- Holds two small shock absorbers that end a robot wrist's 90 degree swing and set its end positions.
- Datum: the wrist's pivot axis and the outer face of its aluminium side cover, 14 mm thick.
- Absorbers: thread M20 x 1.5, 80 mm long, upright, 55 mm to each side of the pivot and 28 mm off the cover. Noses point down, 36 mm above the pivot. Each has a lock nut.
- A cheek 16 mm thick turns about the pivot, 1 mm off the cover: a disc of 52 mm radius with an arm 104 mm wide, which reaches 98 mm out and swings from level to straight down. A cam on its outer face comes up against the noses.
- The cover reaches 100 mm above the pivot.
- Each stop takes about 51 J in 13 mm, or 3.9 kN on average, at every turn. The position must not shift.
- 40 a year.

Both absorbers stand in one bar, so their positions stay true to each other. It is 6061 flat bar, 150 x 30 mm, standing 45 mm off the cover, and anodised. It lies from 58 to 88 mm above the pivot, 6 mm clear of the turning disc. The M20 threads run through its 30 mm height, so each absorber screws up or down to set its stop, and they leave 7 mm of metal outside.

A blow comes 55 mm off centre and tries to twist the bar on the cover. Three M8 screws, 33 mm apart, hold it down, their heads sunk 17 mm. Two 8 mm pins between them keep it from creeping. Without any help from friction, the more heavily loaded pin takes 3.9 x 55/33 + 3.9/2 = 8.5 kN on average, about 82 MPa on the cover. An absorber's force can peak at 1.5 times its average, which makes 12.7 kN and 122 MPa, about half of the 240 MPa at which the cover's 6061-T6 yields. Their holes are reamed through bar and cover together.

CAD program (OpenSCAD, mm):

```openscad
// Stop bracket. The origin is on the cover's outer face, 73 mm above the pivot: x runs along the bar, y down toward the pivot, z away from the cover.

$fn = 96;

eps = 0.1;
SIDES = [-1, 1];

function row(middle, pitch, count) = [for (k = [0 : count - 1]) middle + pitch * (k - (count - 1) / 2)];

CLEAR = 9;         // M8
COUNTERBORE = 15;
PIN_D = 8;
FLIP_T = 16;
BRACKET_SIZE = [150, 30, 45];
DAMPER_D = 20;
DAMPER_X = 55;
DAMPER_Z = 1 + FLIP_T + DAMPER_D / 2 + 1;
SCREW_X = row(0, 33, 3);
SCREW_SEAT = 28;   // where the heads bear
PIN_X = 16.5;


// Clearance hole under the head, with a counterbore above it
module clearance() {
    translate([0, 0, -eps])
        cylinder(d = CLEAR, h = BRACKET_SIZE[2] + 2 * eps);
    translate([0, 0, SCREW_SEAT])
        cylinder(d = COUNTERBORE, h = BRACKET_SIZE[2] - SCREW_SEAT + eps);
}

// Reamed hole
module pin_hole() {
    translate([0, 0, -eps])
        cylinder(d = PIN_D, h = BRACKET_SIZE[2] + 2 * eps);
}

module damper_bore() {
    rotate([90, 0, 0])
        cylinder(d = DAMPER_D, h = BRACKET_SIZE[1] + 2 * eps, center = true);
}

module bracket() {
    difference() {
        translate([-BRACKET_SIZE[0] / 2, -BRACKET_SIZE[1] / 2, 0])
            cube(BRACKET_SIZE);

        for (x = SCREW_X)
            translate([x, 0, 0])
                clearance();

        for (side = SIDES) {
            translate([side * PIN_X, 0, 0])
                pin_hole();
            translate([side * DAMPER_X, 0, DAMPER_Z])
                damper_bore();  // M20 x 1.5
        }
    }
}

bracket();
```
